- Tells a slotted light sensor that a lift slide has passed the top of its stroke. Datum: the midpoint between its two M3 screws, which sit one above the other, 6 mm apart, in the slide's edge.
- Seat: a flat recess in that edge, from 11.5 below to 9 above the datum; the slide's front is 3.5 mm ahead.
- Sensor, fixed: beam 18.2 mm behind the datum, slot floor 22.7 behind. Its 6 mm slot reaches from 1.5 mm inside the seat's plane to 4.5 outside.
- With the slide at the top of its stroke, the beam is 29 mm above the datum; at the hard stop, 27.5. The beam must be cut between the two.
- The trip point must be adjustable by at least 1 mm each way.
- No load. 1,000 a year.

The window for tripping is 1.5 mm, so the top edge goes to 28.5 mm: the beam is cut 0.5 mm past the stroke and 1 mm before the stop.

A flat piece of 1 mm stainless sheet does this. It stands in the sensor's slot with 1.5 mm free on one side and 3.5 on the other. Laser cutting gives the outline and slot in one operation, with no tool to pay for, and the sheet needs no coating.

The plate is 16.4 mm high, inside the recess, and reaches 21 mm back. That covers the beam by 2.8 mm and stops 1.7 short of the slot's floor. Only a finger 6.5 mm wide rises to the sensor, since nothing else there needs covering.

One upright slot, 3.2 mm wide, takes both screws. It lets the flag move 2.5 mm up or 1.5 down. Until they are tight, the two M3 screws let it tilt: 0.2 mm of play over their 6 mm is 1.9°.

That tilt can carry the finger's top 0.9 mm back, and it sets the reach. At 22 mm the slot's floor would be only 0.7 away, and a flag tightened askew would strike the sensor. At 21 mm the finger clears the floor by 0.8 mm even at full tilt.

The model, in FreeCAD:

```python
"""Upper flag, laid flat: x runs forward, y up and z out from the seat, from the midpoint between its two screws."""

import FreeCAD as App
import Part
from FreeCAD import Vector

FLAG_T = 1
FLAG_REACH, FLAG_EDGE, FLAG_SLOT = 21, 2.5, 3.2  # behind and in front of the screws; the slot's width
UPPER_CORNER = 0.5
UPPER_FLAG = (-8.7, 7.7)
UPPER_SLOT = (-5.5, 4.5)
FINGER = (6.5, 28.5)
heights = UPPER_FLAG
slot = UPPER_SLOT
radius = UPPER_CORNER
finger = FINGER

outline = Part.makePolygon([
    Vector(-FLAG_REACH, heights[0], 0),
    Vector(FLAG_EDGE, heights[0], 0),
    Vector(FLAG_EDGE, heights[1], 0),
    Vector(-FLAG_REACH + finger[0], heights[1], 0),
    Vector(-FLAG_REACH + finger[0], finger[1], 0),
    Vector(-FLAG_REACH, finger[1], 0),
    Vector(-FLAG_REACH, heights[0], 0),
])
part = Part.Face(outline).extrude(Vector(0, 0, FLAG_T))
corners = [e for e in part.Edges if e.BoundBox.ZLength > FLAG_T / 2]
part = part.makeFillet(radius, corners)

r = FLAG_SLOT / 2
slot_wire = Part.Wire([
    Part.LineSegment(Vector(r, slot[0], 0), Vector(r, slot[1], 0)).toShape(),
    Part.Arc(Vector(r, slot[1], 0), Vector(0, slot[1] + r, 0), Vector(-r, slot[1], 0)).toShape(),
    Part.LineSegment(Vector(-r, slot[1], 0), Vector(-r, slot[0], 0)).toShape(),
    Part.Arc(Vector(-r, slot[0], 0), Vector(0, slot[0] - r, 0), Vector(r, slot[0], 0)).toShape(),
])
part = part.cut(Part.Face(slot_wire).extrude(Vector(0, 0, FLAG_T)))

result = part
Part.show(result)
```
